The weight of a lifting arm comes down a vertical screw into two stacked bearings. Their housing is open below, and this part closes it and carries the bearings' outer rings. Heights are from the bearings' lower face.

- Housing: underside at -20, bore 72 mm, four M8 threads at 32 x 32 mm from the screw's axis.
- The outer rings must be clamped without play against a shoulder above them.
- A locknut 52 mm across turns with the screw from -0.5 to -9.5.
- A belt pulley about 121 mm across turns below, with its top at -41. Nothing may touch it.
- The pulley's fixed sheet guard has its upper edge 45 mm in front of the axis, from -30 to -32. Its walls at the sides and across the front corners end at -35.
- A carriage can come down around the part, with 52 mm free in front of the axis and 65 mm to each side.
- Load: 4.1 kN down, with peaks of 13 kN.
- Needed: 100 a year.

All of the arm's weight hangs on this cap and its four screws. At the 13 kN peak each M8 takes 3.3 kN, about 90 MPa on its thread.

It is milled from C45 as an 88 x 124 mm plate, 14 mm thick, with a round spigot that rises 20.3 mm into the housing. The housing is only 20 mm deep there, so a 0.3 mm gap stays between plate and housing. That gap makes the screws press on the bearings and not on the housing's face.

The bore is 60 mm, which gives the turning locknut 4 mm all round and leaves the spigot a wall of 5.9 mm. The screw heads are sunk 8.5 mm into the underside, because the pulley turns less than 7 mm below.

The model, in build123d:

```python
"""Thrust cap. Heights are from the floor, on the screw's axis: the bearings' lower face, the brief's zero, is at z = 366."""

from dataclasses import dataclass
from build123d import *

UP = (0, 0, 1)
DOWN = (0, 0, -1)
CUT = Mode.SUBTRACT
LEAD_IN = 1  # chamfer on the spigot's end
SLIP = 0.04
MILLED = 0.16
CLEARANCE = {3: 3.4, 4: 4.5, 5: 5.5, 6: 6.6, 8: 9, 10: 11, 12: 13.5, 16: 17.5, 20: 22}
COUNTERBORE = {5: 10, 6: 11, 8: 15, 10: 18, 12: 20, 16: 26}


@dataclass
class Holes:
    """A row of like holes: their mouths, the way out of the metal, and their size."""
    at: list
    out: tuple
    d: float
    depth: float
    through: bool = True
    pitch: float = 0
    reamed: bool = False
    sink: tuple = (0, 0)

    def seats(self, lift=0):
        """Where the screws' heads bear, z along the screw."""
        return [Plane(Vector(p) + Vector(self.out) * (lift - self.sink[1]), z_dir=self.out).location for p in self.at]

    def threads(self):
        return [{"male": False, "d": self.d, "pitch": self.pitch, "from": list(p), "to": list(Vector(p) - Vector(self.out) * self.depth)} for p in self.at]


def clear(m, at, out, depth, sunk=0):
    return Holes(at, out, CLEARANCE[m], depth, sink=(COUNTERBORE[m], sunk) if sunk else (0, 0))


def grid(us, vs):
    return [(u, v) for u in us for v in vs]


def both(v, middle=0):
    return (middle - v, middle + v)


def on_z(z, spots):
    return [(x, y, z) for x, y in spots]


THRUST, THRUST_Z = (35, 72, 17), 366  # 7207 pair
HOUSING_X = 44
HOUSING_Y = 62
HOUSING_Z = (346, 416)
CAP_SPOTS = grid(both(32), both(32))
THRUST_CAP_T, THRUST_CAP_BORE, THRUST_CAP_GAP = 14, 60, 0.3  # the gap lets its screws clamp the outer rings
THRUST_CAP_TOP = HOUSING_Z[0] - THRUST_CAP_GAP
THRUST_CAP_Z = THRUST_CAP_TOP - THRUST_CAP_T
THRUST_CAP_HOLES = clear(8, on_z(THRUST_CAP_Z, CAP_SPOTS), DOWN, THRUST_CAP_T, 8.5)


def block(xs, ys, zs, r=0, mode=Mode.ADD):
    """A block between limits, its upright corners rounded by r."""
    with BuildSketch(Plane.XY.offset(zs[0])) as plan:
        with Locations((sum(xs) / 2, sum(ys) / 2)):
            RectangleRounded(xs[1] - xs[0], ys[1] - ys[0], r) if r else Rectangle(xs[1] - xs[0], ys[1] - ys[0])
    extrude(plan.sketch, zs[1] - zs[0], mode=mode)


def rod(d, start, way, length, mode=Mode.ADD):
    with Locations(Plane(start, z_dir=way)):
        Cylinder(d / 2, length, align=(Align.CENTER, Align.CENTER, Align.MIN), mode=mode)


def disc(d, z0, z1, mode=Mode.ADD):
    rod(d, (0, 0, z0), UP, z1 - z0, mode)


def outline(points, plane=Plane.XY):
    """A closed outline; a point's third figure rounds that corner."""
    with BuildSketch(plane) as sketch:
        Polygon(*(p[:2] for p in points), align=None)
        for p in points:
            if len(p) > 2 and p[2]:
                fillet(sketch.vertices().sort_by_distance((*p[:2], 0))[0], p[2])
    return sketch.sketch


def turned(profile, mode=Mode.ADD, at=Plane.XY):
    """A body of revolution from (radius, height) points."""
    revolve(outline(profile, Plane(at.origin, x_dir=at.x_dir, z_dir=-at.y_dir)), Axis(at.origin, at.z_dir), mode=mode)


def spigot(d, height, foot, out, play=SLIP):
    r = (d - play) / 2
    turned([(0, 0), (r, 0), (r, height - LEAD_IN), (r - LEAD_IN, height), (0, height)], at=Plane(foot, z_dir=out))


def drill(*rows):
    """Cuts rows of holes; a blind thread has its core hole three pitches deeper."""
    for row in rows:
        steps = [(row.d, row.depth), row.sink]
        if row.pitch and not row.through:
            steps.append((row.d - row.pitch, row.depth + 3 * row.pitch))
        with Locations(*(Plane(p, z_dir=row.out) for p in row.at)):
            for d, depth in steps:
                if d:
                    Cylinder(d / 2, depth, align=(Align.CENTER, Align.CENTER, Align.MAX), mode=CUT)


with BuildPart() as cap:
    block(both(HOUSING_X), both(HOUSING_Y), (THRUST_CAP_Z, THRUST_CAP_TOP), 2)
    spigot(THRUST[1], THRUST_Z - THRUST_CAP_TOP, (0, 0, THRUST_CAP_TOP), UP, MILLED)
    disc(THRUST_CAP_BORE, THRUST_CAP_Z, THRUST_Z, CUT)
    drill(THRUST_CAP_HOLES)

result = cap.part
```
